- Sixteen of these a year join a welded aluminium frame to the hulls of a catamaran, one under each corner.
- Datum: the foot's centre. A 50 × 50 mm post stands on it there, and a 50 × 50 mm beam meets the post from inboard, lying on the foot. Both are welded to it.
- Underneath is a plastic deck that must not be squeezed. Four metal spacers of 20 mm diameter come up level with it, at ±55 mm fore and aft and ±42 mm across. An M10 bolt goes down through each into a tapped plate.
- Worst load: 224 N m of roll about the fore-and-aft axis.
- The bolts are undone with a socket when a hull is changed.
- Open deck, salt water.

The foot is a flat plate of 6061, the grade of box tube it is welded to, laser-cut and painted with the finished frame.

The roll splits into a pull and a push 84 mm apart: 224 / 0.084 / 2 = 1,330 N at each bolt. A bolt stands 30 mm from the post's side, so it bends its half of the plate, 60 mm wide, with 40 N m. In 8 mm that is 62 MPa. In 6 mm it would be 111 MPa, above the roughly 105 MPa that the metal keeps beside a weld.

The outline of 150 × 120 mm leaves 20 and 18 mm from the bolt centres to the edges, enough to cover the spacers fully. The same 30 mm to the post leaves room for a washer and a socket. The holes are 11 mm, normal clearance for M10, which helps when four feet have to meet sixteen threads. The corners are rounded to 12 mm.

The model, in FreeCAD:

```python
"""Frame foot."""

import FreeCAD as App
import Part
from FreeCAD import Vector

CLEARANCE = {3: 3.4, 4: 4.5, 5: 5.5, 6: 6.6, 8: 9, 10: 11}  # ISO 273
FOOT_L = 150
FOOT_W = 120
FOOT_T = 8
FOOT_BOLTS = [(x, y) for x in (-55, 55) for y in (-42, 42)]


def holes(points, d):
    return [Part.makeCylinder(d / 2, FOOT_T, Vector(x, y, 0)) for x, y in points]


foot = Part.makeBox(FOOT_L, FOOT_W, FOOT_T, Vector(-FOOT_L / 2, -FOOT_W / 2, 0))
corners = [e for e in foot.Edges if abs(e.CenterOfMass.z - FOOT_T / 2) < 0.001]
foot = foot.makeFillet(12, corners)
foot = foot.cut(holes(FOOT_BOLTS, CLEARANCE[10]))

result = foot
Part.show(result)
```
